- Two bushes let a steel runner, which carries a hose drum, glide along a fixed track.
- Datum: the common centre line of track and runner.
- Track: stainless box section, 40 × 60 mm outside, with 6 mm corner radii.
- The runner's bore is 52 × 72 mm with 4 mm corner radii; its wall is 4 mm thick.
- An M6 × 8 screw enters through the middle of each 52 mm wide side and must keep the bush from sliding out.
- Motion: 2,550 mm of travel, at up to 430 mm/s.
- Load: up to 500 N on any face.
- No greasing; grit, water, −20 to 45 °C.
- 80 a year.

Dry running on stainless steel in wet grit calls for a plastic that hardly swells and needs no grease. Acetal does this and is stiff enough to hold its shape in a thin frame.

The outside is 51.7 × 71.7 mm, so it pushes into the bore by hand. The window is 40.8 × 60.8 mm. That leaves 0.4 mm on each side of the track for sawn stock that is not quite straight, and for grit. What remains is a wall of 5.45 mm.

Between the track's rounded corners, a length of 20 mm gives at least 28 × 20 mm of flat bearing face. Less the screw's hole, that is 500 / 526 = 1.0 MPa.

A 6.6 mm hole passes through both short sides. The screws reach 4 mm past the runner's wall, so their tips lock the bush and stay clear of the track.

The frame is milled from 20 mm plate, as a laser would melt the edges of acetal this thick and give off formaldehyde. The window's 6 mm corners admit a 12 mm cutter. The frame is then drilled from its edges. No mould is needed for 80 pieces.

CAD program (CadQuery, mm):

```python
"""Runner bush."""

import cadquery as cq

CLEAR = {3: 3.2, 4: 4.5, 6: 6.6, 8: 9, 10: 11, 12: 13.5, 16: 17.5, 22: 22.5, 30: 30.5, 36: 36.5}  # screw: clearance hole
PLAY = 0.3
RAIL_WALL = 4
SHOE_PLAY = 0.8
TRACK_W = 40
TRACK_H = 60
TRACK_WALL = 3
RUNNER_W = 60
RUNNER_H = 80
RUNNER_BUSH_L = 20


def make_runner_bush():
    """The tips of two screws keep it in the sleeve."""
    window = (
        cq.Workplane("XY")
        .rect(TRACK_W + SHOE_PLAY, TRACK_H + SHOE_PLAY)
        .extrude(RUNNER_BUSH_L)
        .edges("|Z")
        .fillet(2 * TRACK_WALL)
    )
    bore = (
        cq.Workplane("XZ", origin=(0, 0, RUNNER_BUSH_L / 2))
        .circle(CLEAR[6] / 2)
        .extrude(RUNNER_H / 2, both=True)
    )
    return (
        cq.Workplane("XY")
        .rect(RUNNER_W - 2 * RAIL_WALL - PLAY, RUNNER_H - 2 * RAIL_WALL - PLAY)
        .extrude(RUNNER_BUSH_L)
        .edges("|Z")
        .fillet(RAIL_WALL)
        .cut(window)
        .cut(bore)
    )


result = make_runner_bush()
```
